A hand screw is needed to press a stand rod into a 90 degree V in a laboratory clamp, 50,000 a year. From the corner of the V, along the screw's axis, the clamp's M6 × 1 threaded boss runs from 27.5 to 38 mm, and the near side of the rod lies at 9.7 mm for an 8 mm rod and at 19.3 mm for a 16 mm one. A plastic knob is moulded over the outer end, with a hub 13.5 mm across and 10.5 mm of depth for the screw, and passes on 1 N m by hand, which makes a thrust of 1,170 N; the screw is wiped with water and ethanol.

To reach an 8 mm rod before the knob meets the boss, the screw needs 38 − 9.7 = 28.3 mm below the knob. It has 34 mm, all threaded, which reaches thinner rods too.

It is headed in one blow from C10C wire; thread and knurl are rolled and the piece is nickel plated. That wastes no metal and suits the volume.

The head inside the knob is 8 mm across and 4 mm long, starting 4.5 mm behind the knob's face. Its knurl carries 1,000 / 4 = 250 N round about 100 mm² of plastic, or 2.5 MPa. The plastic also closes in under the head, so the knob can't pull off. The tip is chamfered to a flat 4.6 mm across, which starts easily in the boss.

CAD program (build123d, mm):

```python
"""Rod screw."""

from build123d import *

THREAD_ROOM = 0.08
KNURL_D = 8
KNURL_L = 4
KNOB_SEAT = 4.5
ROD_THREAD = 6
ROD_PITCH = 1
ROD_SCREW_L = 34


def blank_d(d, pitch):
    """The diameter on which a thread is rolled."""
    return d - 0.65 * pitch - THREAD_ROOM


def screw_head(d, pitch, seat):
    """Outline of a screw from its thread's end up; the knob's face is at 0."""
    r, head, top = blank_d(d, pitch) / 2, KNURL_D / 2, seat + KNURL_L
    return [(d / 2, 0), (r, 0), (r, seat - 0.3), (r + 0.3, seat), (head - 0.3, seat), (head, seat + 0.3), (head, top - 0.3), (head - 0.3, top), (0, top)]


def screw_tip(d, pitch, z):
    return [(0, z), (d / 2 - 0.7 * pitch, z), (d / 2, z + 0.7 * pitch)]


outline = [*screw_tip(ROD_THREAD, ROD_PITCH, -ROD_SCREW_L), *screw_head(ROD_THREAD, ROD_PITCH, KNOB_SEAT)]
axis = Axis.Z

with BuildPart() as part:
    with BuildSketch(Plane.XZ if axis == Axis.Z else Plane.YX):
        Polygon(*outline, align=None)
    revolve(axis=axis)

result = part.part
```
